The nose of a 15.8 kg robot mower, driving at 0.5 m/s, needs a bar that gives way when it runs into something. It must meet objects from 150 mm high, over a width of at least 400 mm, and move back 20 mm. In mm from the ground under the rear axle (x back, z up), it hangs on two M6 shoulder screws, 8 across, at y ±34, z 163, whose shoulders end at x -484; round each sits a 13 mm spring, 13 N at rest and 33 N at full travel. Round both springs the deck has an open mouth, 98 wide at x -482, from z 153.5 to 177. Slots 7 wide at y ±202, z 152 to 177, end at x -414. It must not tip, yet be free to swing a few degrees for a knock on one corner. Sun and rain; 2,000 a year.

The lower edge lies at z 146, so a 150 mm object is caught. The bar is 57 mm high, 28 mm deep and curved to 850 mm radius. It is a 2.5 mm shell open at the back, so the mould opens along the driving direction without slides. ASA stands sun and knocks.

Two screws at one height can't stop it tipping. A ribbed tongue therefore reaches into the deck's mouth, with a little play above and below; sideways it is free, so the bar can still swing.

At both ends a 3.6 mm arm runs in a slot and stops 20 mm short of its end. The arms are the end stops, far apart, where corner knocks arrive. They have work to do: the mower carries 2.0 J and the springs absorb about 0.9 J.

The shoulder screws pull on heat-set M6 inserts in 14.5 mm bosses, which also seat the springs. Ribs between bosses and ends stiffen the face.

The part in CadQuery (millimetres):

```python
"""Bumper."""

import math
import cadquery as cq

SIDES = (-1, 1)  # left, right
THIN = 2.5  # small mouldings
DRAFT = math.tan(math.radians(1.5))
PIN_DRAFT = math.tan(math.radians(0.7))  # bosses, ribs and bores
LEAST_DRAFT = math.tan(math.radians(0.55))
THIN_COVE = THIN / 2
RIB_COVE = 1
BUMP = 20


def drafted(plan, root, tip, slope=DRAFT, inset=0):
    """A plan (y0, y1, z0, z1) at x = root, moved inward by inset, which narrows toward x = tip."""
    y0, y1, z0, z1 = plan
    (xa, ia), (xb, ib) = sorted([(root, inset), (tip, inset + slope * abs(tip - root))])
    return (
        cq.Workplane("YZ", origin=(xa, (y0 + y1) / 2, (z0 + z1) / 2))
        .rect(y1 - y0 - 2 * ia, z1 - z0 - 2 * ia)
        .workplane(offset=xb - xa)
        .rect(y1 - y0 - 2 * ib, z1 - z0 - 2 * ib)
        .loft(ruled=True)
    )


def post(d, tip, root, at=(0, 0), slope=PIN_DRAFT):
    """A boss or a core pin along x: d across at the tip, and wider toward its root."""
    long = abs(root - tip)
    cone = cq.Solid.makeCone(
        d / 2, d / 2 + slope * long, long, cq.Vector(tip, *at), cq.Vector(math.copysign(1, root - tip), 0, 0)
    )
    return cq.Workplane(obj=cone)


SEAM_Z = 183  # front cover's lower edge
FACE_X = -437
SEAL_GAP = 3.2
INSERTS = {5: (6.4, 9.5), 6: (8, 12.7)}  # heat-set inserts, by their thread: hole and length


def insert_hole(size, mouth, end, at=(0, 0)):
    """The seat of a heat-set insert, and under it the core of its boss."""
    d, long = INSERTS[size]
    floor = mouth + math.copysign(long + 1, end - mouth)
    return [
        post(d, mouth, floor, at, -LEAST_DRAFT),
        post(d - 0.5 - 2 * LEAST_DRAFT * abs(end - floor), end, floor, at, LEAST_DRAFT),
    ]


CHASSIS_TOP = SEAM_Z - SEAL_GAP
CHASSIS_WALL = 3.4
GUIDE_Y = 34
GUIDE_Z = 163
GUIDE_L = 50
GUIDE_HEAD = FACE_X - 0.9 + CHASSIS_WALL + DRAFT * (CHASSIS_TOP - GUIDE_Z + 6.5)  # their heads stop on the wall
HOOD_FROM = -482
HOOD_FOOT = 151
HOOD_ROOM = (HOOD_FOOT + THIN, CHASSIS_TOP - THIN)  # floor and ceiling at its mouth, which guide the bumper's tongue
ARM_Y = 202
ARM_Z = (156, 175)
ARM_END = -434
BUMPER_X, BUMPER_R, BUMPER_DEEP, BUMPER_Z = -518, 850, 28, (146, 203)  # it meets what is 150 high
BUMPER_BOSS = GUIDE_HEAD - GUIDE_L
TONGUE_Y, TONGUE_END, TONGUE_PLAY = 12, -461, 0.25
BUMPER_RIBS = (66, 115, 165)


def turned(section):
    """A section (r, z), swept about the bumper's upright axis."""
    return (
        cq.Workplane("XZ")
        .placeSketch(section)
        .revolve(40, (0, 0, 0), (0, 1, 0))
        .rotate((0, 0, 0), (0, 0, 1), 160)
        .translate((BUMPER_X + BUMPER_R, 0, 0))
    )


def bumper_form(t=0, back=0):
    """The bar, swept about an upright axis; back carries it on past its open side."""
    z0, z1 = BUMPER_Z
    rear = BUMPER_R - BUMPER_DEEP
    section = (
        cq.Sketch()
        .polygon([
            (rear - back, z0 + t),
            (BUMPER_R - t - 2, z0 + 1.5 + t),
            (BUMPER_R - t, z1 - 3 - t),
            (rear - back, z1 - t),
            (rear - back, z0 + t),
        ])
        .vertices(">X")
        .fillet(8 - t)
        .reset()
        .vertices(">>Y[1]")
        .fillet(6 - t)
        .reset()
    )
    ends = drafted((-ARM_Y - 2, ARM_Y + 2, 100, 250), -455, -530, DRAFT, t)
    return (
        turned(section)
        .intersect(ends)
        .faces("<Y or >Y")
        .edges()
        .filter(lambda e: math.hypot(e.Center().x - BUMPER_X - BUMPER_R, e.Center().y) > rear + 3)
        .fillet(4 - t)
    )


bumper = bumper_form().cut(bumper_form(THIN, 2))

arm_room = bumper_form(1)
for side in SIDES:
    arm = (side * ARM_Y - 1.8, side * ARM_Y + 1.8, *ARM_Z)
    bumper = bumper.union(drafted(arm, -468, ARM_END, 0.009))
    bumper = bumper.union(drafted(arm, -468, -500, -0.009).intersect(arm_room))

for y in (-GUIDE_Y, GUIDE_Y):
    bumper = bumper.union(post(14.5, BUMPER_BOSS, -514, (y, GUIDE_Z)))
# the feet of the bosses
bumper = bumper.edges(
    cq.selectors.BoxSelector((-515, -GUIDE_Y - 9, GUIDE_Z - 8), (-512, GUIDE_Y + 9, GUIDE_Z + 8))
).fillet(THIN_COVE)

rib_room = bumper_form(1, -5)
for y in BUMPER_RIBS:
    for side in SIDES:
        rib = drafted((side * y - 0.5, side * y + 0.5, 140, 205), -475, -520, -PIN_DRAFT)
        bumper = bumper.union(rib.intersect(rib_room))

inset = TONGUE_PLAY + LEAST_DRAFT * (TONGUE_END + BUMP - HOOD_FROM)
z0, z1 = HOOD_ROOM[0] + inset, HOOD_ROOM[1] - inset
webs = [(y - 0.7, y + 0.7, z0, z1) for y in (-TONGUE_Y, TONGUE_Y)]
webs.append((-TONGUE_Y, TONGUE_Y, GUIDE_Z + 1.8, GUIDE_Z + 3))
for web in webs:
    bumper = bumper.union(drafted(web, TONGUE_END, BUMPER_X + THIN, -LEAST_DRAFT))
# the tongue's inside corners: along the wall, and between its webs
at_wall = cq.selectors.BoxSelector((-516, -TONGUE_Y - 4, z0 + 1), (-512, TONGUE_Y + 4, z1 + 1))
between_webs = cq.selectors.BoxSelector((-500, -TONGUE_Y, GUIDE_Z + 1), (-475, TONGUE_Y, GUIDE_Z + 4))
bumper = bumper.edges(at_wall + between_webs).fillet(RIB_COVE)

# a bead along the top's rear edge
rear, top = BUMPER_R - BUMPER_DEEP, BUMPER_Z[1]
bead = turned(
    cq.Sketch().polygon([
        (rear, top - 1),
        (rear + 4.5, top - 1),
        (rear + 2.5, top + 1.1),
        (rear, top + 1.2),
        (rear, top - 1),
    ])
)
bumper = bumper.union(bead.intersect(drafted((4 - ARM_Y, ARM_Y - 4, 100, 250), -455, -530)))

for y in (-GUIDE_Y, GUIDE_Y):
    for core in insert_hole(6, BUMPER_BOSS, -513, (y, GUIDE_Z)):
        bumper = bumper.cut(core)

result = bumper
```
